Wheel of the first compound gear in a steering servo. It takes the motor's motion and passes it to a steel pinion fixed in its middle.

- Driven by a pinion of nine teeth, module 0.3, 20 degrees, profile shift +0.4, on an axis 9 mm away. The mesh needs 0.06 mm of backlash, all taken here.
- Its own pinion has ten teeth of module 0.3, shift +0.4, turned down to 3.3 mm over a length of 1 mm where they enter this wheel. That pinion runs on the pin; this part does not touch it.
- Torque 0.022 N m at stall, up to about 2,400 rpm.
- A fixed post stands 8 mm from the axis, and there is 1.6 mm of height.
- Greased, in a closed case; 30,000 a year.

The 9 mm centre distance leaves 51 teeth for the wheel. A shift of -0.4 balances the pinion's, and the tips come to 15.66 mm across, which clears the post by about 0.17 mm.

The tooth force is only 0.022 / 0.00765 = 2.9 N. On a face of 1 mm that is about 30 MPa at the root, so free-cutting brass serves, and the wheel is a plain disc as thick as the pinion's shortened teeth are long. It is turned, broached and hobbed.

A round press fit 1 mm long could slip. The hole is therefore broached to the outline of the pinion's ten teeth, with 0.03 mm of interference, and carries the torque by form. It is first drilled to 2.6 mm, which is larger than the pinion's root, so the press acts on flanks and tips only. A countersink of 3.4 mm on one face leads the teeth in. Small chamfers break the ends of the outer teeth.

The part in build123d (millimetres):

```python
"""First wheel."""

from math import acos, cos, pi, radians, sin, tan
from build123d import *

PRESSURE_ANGLE = 20
BACKLASH = {0.3: 0.06, 0.4: 0.05}  # by module; with the play on the pins, under 1 degree at the output
WHEEL_1 = (0.3, 51, -0.4)
PINION_1 = (0.3, 10, 0.4)
FACE_1 = 1
STUB_1 = 3.3
SOCKET_1 = 2.6
SOCKET_PRESS = 0.03  # interference on the diameter
BREAK = 0.1  # chamfer on the ends of teeth
DOWN = (Align.CENTER, Align.CENTER, Align.MAX)


def polar(radius, degrees):
    return radius * cos(radians(degrees)), radius * sin(radians(degrees))


def tip_d(gear):
    module, teeth, shift = gear
    return module * (teeth + 2 + 2 * shift)


def root_d(gear):
    module, teeth, shift = gear
    return module * (teeth - 2.5 + 2 * shift)


def thinning(gear):
    """The backlash comes off the wheel of each pair; pinions keep their full teeth."""
    return BACKLASH[gear[0]] if gear[2] < 0 else 0


def half_tooth(gear, radius, tighter):
    """Half the angle that an involute tooth spans at this radius, in degrees."""
    module, teeth, shift = gear
    angle, pitch_r = radians(PRESSURE_ANGLE), module * teeth / 2
    here = acos(min(1, pitch_r * cos(angle) / radius))
    thickness = module * (pi / 2 + 2 * shift * tan(angle)) - thinning(gear) - tighter
    return (thickness / (2 * pitch_r) + tan(angle) - angle - tan(here) + here) * 180 / pi


def toothed(gear, root, tip, tighter=0):
    """Involute teeth between two diameters, the first on +x."""
    module, teeth, _ = gear
    step = 360 / teeth
    foot = max(root / 2, module * teeth / 2 * cos(radians(PRESSURE_ANGLE)))
    flank = [(r, half_tooth(gear, r, tighter)) for r in (foot, (foot + tip / 2) / 2, tip / 2)]
    at_foot, at_tip = flank[0][1], flank[-1][1]
    with BuildSketch() as outline:
        with BuildLine():
            for middle in (k * step for k in range(teeth)):
                for side in (-1, 1):
                    ThreePointArc(*[polar(r, middle + side * half) for r, half in flank])
                    if foot > root / 2:
                        Line(polar(root / 2, middle + side * at_foot), polar(foot, middle + side * at_foot))
                ThreePointArc(*[polar(tip / 2, middle + a) for a in (-at_tip, 0, at_tip)])
                ThreePointArc(*[polar(root / 2, middle + a) for a in (at_foot, step / 2, step - at_foot)])
        make_face()
    return outline.sketch


def teeth_of(gear):
    """What the hob leaves of a blank; the blank's own diameter makes the tips."""
    return toothed(gear, root_d(gear), tip_d(gear) + 0.02)


def socket(pinion, drill, stub):
    """The hole in a wheel that the pinion's shortened teeth are pressed into."""
    return toothed(pinion, drill, stub - SOCKET_PRESS, SOCKET_PRESS)


def half_section(points):
    """Radius and height of a turned piece, ready to revolve about z."""
    with BuildSketch(Plane.XZ) as section:
        Polygon(*points, align=None)
    return section.sketch


def disc_profile(gear, face):
    tip = tip_d(gear) / 2
    return [(tip - BREAK, 0), (tip, BREAK), (tip, face - BREAK), (tip - BREAK, face)]


WHEEL_1_PROFILE = disc_profile(WHEEL_1, FACE_1)


def blank(profile):
    return half_section([(0, 0), *profile, (0, profile[-1][1])])


gear = WHEEL_1
profile = WHEEL_1_PROFILE
hole = socket(PINION_1, SOCKET_1, STUB_1)
mouth = Plane.YX
mouth_d = STUB_1 + BREAK

length = profile[-1][1]
with BuildPart() as part:
    revolve(blank(profile), Axis.Z)
    extrude(teeth_of(gear), length, mode=Mode.INTERSECT)
    extrude(hole, length, mode=Mode.SUBTRACT)
    with Locations(mouth):
        Cone(0, mouth_d / 2, mouth_d / 2, align=DOWN, mode=Mode.SUBTRACT)

result = part.part
```
